- Middle of a micro servo's body, 23 × 12 mm, corners R1; 5,000 a year. It holds motor, sensor and lower bearings, and stops the output.
- Datum: footprint's centre, servo's bottom. Covers meet it at z 7.3 and 19.7.
- Motor Ø11.7 at x 5.15, face at z 19.1, giving off 1 W; pip Ø1.5 at x 8.95; pinion Ø2.88 up to z 20.45.
- Bushes Ø2 × 0.55, flanges seated at x 0.2, z 19.7 and x 5.9, z 21.25.
- Output at x −5.8: bearing Ø6 × 2.5, top z 19.7; sensor 7.5 square, face z 16.7.
- Wheels at x 0.2: Ø8.07 from z 19.9, Ø9.57 from z 22.3.
- Output's lug: 1.6 wide, radius 2.2 to 3.8, z 22.35 to 23.55; stop it at ±90° against 0.31 N m.
- Round-ended rooms: upper, half width 5, ends centred x ±5.8; lower, 5.2, x −5.8 and 5.15.
- Screws M1.2 at (±10.2, ±4.7).
- Lead flange: 7 wide, x −10.7 to −9.5, up to z 8.3.

Every bearing place here depends on the others, so one piece of 6061-T6 is milled from bar with the seats of the ball bearing and both bushes cut in one clamping. Aluminium also leads away the motor's heat.

The motor bore of 11.74 leaves 0.13 mm of side wall, which would be foil, so a 3.1 mm window opens each side. The motor's face rests on a deck 0.6 mm thick at its thinnest, with a blind hole for its pip.

One bush must stand above the motor's pinion. A bridge does this: its underside is at 20.6, clear of the pinion, and its top at 21.25. Its outline follows the upper room with 0.02 mm of play and so locates that cover. A 0.5 mm lip does the same below.

Two posts rise from the bridge to z 23.4. Their faces stand 0.8 mm past the output axis, half the lug's width, so it meets them at exactly 90°. Round pockets clear the wheels.

The part in CadQuery (millimetres):

```python
"""Middle case."""

import cadquery as cq

CASE_L = 23
CASE_W = 12
CORNER_R = 1
LOW_SEAM, DECK = 7.3, 19.7
EDGE_BREAK = 0.1
OUT_X = -5.8
WINDOW_W = 3.1
ROOM_R, GEAR_ROOM_R = 5.2, 5  # half widths of the board room and of the gear room
WHEEL_ROOM_END = 5.8
LIP_T, LIP_H, LIP_PLAY = 0.5, 0.5, 0.02
CAVITY_R = ROOM_R - LIP_T
SCREW_PITCH = (20.4, 9.4)
SCREW_HOLE = 1.3
LEAD_IN = 0.15
STAGES = [(7, 26, 0.3, 0.06), (8, 30, 0.3, 0.03), (7, 31, 0.3, 0.02), (7, 23, 0.4, 0.02)]
SHIFT = 0.55
WHEEL_ADDENDUM = 1
CENTRES = [module * (pinion + wheel) / 2 for pinion, wheel, module, _ in STAGES]
MIDDLE_X = OUT_X + CENTRES[3]  # gears 1 and 3
OUTER_X = MIDDLE_X + CENTRES[2]  # gear 2, on a bridge over the motor's pinion
MOTOR_X = MIDDLE_X + CENTRES[0]
BEARING_PRESS = 0.008
BUSH_D = 2
BUSH_FLANGE_T = 0.2
BUSH_MOUTH, BUSH_REAM_L = 0.05, 0.9  # chamfer and reamed depth of the lower bushes' seats
FACES = [0.5, 0.7, 1.1, 2]  # face widths of the four wheels
WHEEL_GAP = 0.15
BRIDGE_UNDER, BRIDGE_TOP = 20.6, 21.25
WHEEL_Z = [DECK + BUSH_FLANGE_T, *(BRIDGE_TOP + BUSH_FLANGE_T + sum(FACES[1:k]) + (k - 1) * WHEEL_GAP for k in (1, 2, 3))]
LOWER_BEARING = (1.5, 6, 2.5, 6)
LOWER_RELIEF_D = 5.4
LOWER_MOUTH_D = 6.4  # the lower bearing's way through the bridge
LOWER_SEAT_D = LOWER_BEARING[1] - BEARING_PRESS
LUG_W = 1.6
POST_T, POST_TOP = 2, WHEEL_Z[3] - WHEEL_GAP  # the two posts that it meets
MOTOR_D = 11.7
MOTOR_FACE = 19.1
MOTOR_BORE = MOTOR_D + 0.04  # bond line
NOSE_HOLE = 3.5
PIP_X = 3.8
PIP_HOLE = 1.55
PIP_HOLE_L = 0.7
POT_W = 7.5
POT_R = 2
POT_FACE = 16.7
POT_SEAT_H = 2
POT_PLAY = 0.1
NECK_L = 0.8
FLANGE_LAP = 1
FLANGE_PLAY = 0.1
FLANGE_ROOM_W, FLANGE_ROOM_L, FLANGE_ROOM_R = 7.4, 3, 0.8
LOWER_BUSHES = [(MIDDLE_X, DECK), (OUTER_X, BRIDGE_TOP)]  # x, and the face under the flange


def level(z, x=0):
    return cq.Workplane("XY", origin=(x, 0, z))


def room(z, r, end):
    """A round-ended room, its ends centred on the output axis and on x = end."""
    return level(z, (OUT_X + end) / 2).slot2D(end - OUT_X + 2 * r, 2 * r)


def wheel_room(stage):
    """Radius of the room that a wheel needs."""
    _, teeth, module, _ = STAGES[stage]
    return module * (teeth - 2 * SHIFT + 2 * WHEEL_ADDENDUM) / 2 + WHEEL_GAP


case = (
    level(LOW_SEAM)
    .rect(CASE_L, CASE_W)
    .extrude(DECK - LOW_SEAM)
    .edges("|Z")
    .fillet(CORNER_R)
    .faces("|Z")
    .edges()
    .chamfer(EDGE_BREAK)
)

# bridge, and on it the two stop posts
spigot_r = GEAR_ROOM_R - LIP_PLAY  # the bridge's outline locates the upper case
bridge = room(DECK, spigot_r, WHEEL_ROOM_END).extrude(BRIDGE_TOP - DECK)
posts = (
    level(BRIDGE_TOP, OUT_X + LUG_W / 2 + POST_T / 2)
    .rect(POST_T, 2 * spigot_r)
    .extrude(POST_TOP - BRIDGE_TOP)
    .cut(level(BRIDGE_TOP, MIDDLE_X).circle(wheel_room(2)).extrude(POST_TOP - BRIDGE_TOP))
)
case = case.union(bridge).union(posts)

# room for the first wheel, and the lower bearing's way in
case = case.cut(level(DECK, MIDDLE_X).circle(wheel_room(0)).extrude(POST_TOP - DECK))
case = case.cut(level(DECK, OUT_X).circle(LOWER_MOUTH_D / 2).extrude(POST_TOP - DECK))

# lip that locates the bottom cover
lip = (
    room(LOW_SEAM, ROOM_R - LIP_PLAY, MOTOR_X)
    .extrude(-LIP_H)
    .faces("<Z")
    .edges()
    .chamfer(EDGE_BREAK)
    .cut(level(LOW_SEAM, OUT_X).rect(CASE_W, FLANGE_ROOM_W).extrude(-LIP_H))
)
case = case.union(lip)

# motor bore with a window to each side
foot = LOW_SEAM - LIP_H
case = case.cut(level(foot, MOTOR_X).circle(MOTOR_BORE / 2).extrude(MOTOR_FACE - foot))
case = case.cut(level(foot, MOTOR_X).rect(WINDOW_W, 2 * CASE_W).extrude(MOTOR_FACE - foot))

# wiring room and the potentiometer's square seat
case = case.cut(room(foot, CAVITY_R, MOTOR_X).extrude(POT_FACE - POT_SEAT_H - foot))
case = case.cut(
    level(POT_FACE, OUT_X)
    .rect(POT_W + POT_PLAY, POT_W + POT_PLAY)
    .extrude(-POT_SEAT_H)
    .edges("|Z")
    .fillet(POT_R + POT_PLAY / 2)
)

# room for the strain relief's flange
case = case.cut(
    level(LOW_SEAM, -CASE_L / 2 + NECK_L + FLANGE_ROOM_L / 2)
    .rect(FLANGE_ROOM_L, FLANGE_ROOM_W)
    .extrude(FLANGE_LAP + FLANGE_PLAY)
    .edges("|Z")
    .fillet(FLANGE_ROOM_R)
)

# blind holes for the motor's pinion and its pip
case = case.cut(level(MOTOR_FACE, MOTOR_X).circle(NOSE_HOLE / 2).extrude(BRIDGE_UNDER - MOTOR_FACE))
case = case.cut(level(MOTOR_FACE, MOTOR_X + PIP_X).circle(PIP_HOLE / 2).extrude(PIP_HOLE_L))

# seats of the bearing and the bushes, screw holes
case = case.copyWorkplane(level(DECK, OUT_X)).cboreHole(
    LOWER_RELIEF_D, LOWER_SEAT_D, LOWER_BEARING[2], DECK - POT_FACE
)
case = (
    case.edges("%CIRCLE")
    .filter(lambda e: abs(e.Center().z - DECK) < 1e-4 and abs(2 * e.radius() - LOWER_SEAT_D) < 1e-4)
    .chamfer(LEAD_IN)
)
for x, top in LOWER_BUSHES:
    case = case.copyWorkplane(level(top, x)).cskHole(BUSH_D, BUSH_D + 2 * BUSH_MOUTH, 90, BUSH_REAM_L)
case = case.copyWorkplane(level(DECK)).rarray(*SCREW_PITCH, 2, 2).hole(SCREW_HOLE, DECK - LOW_SEAM)

result = case
```
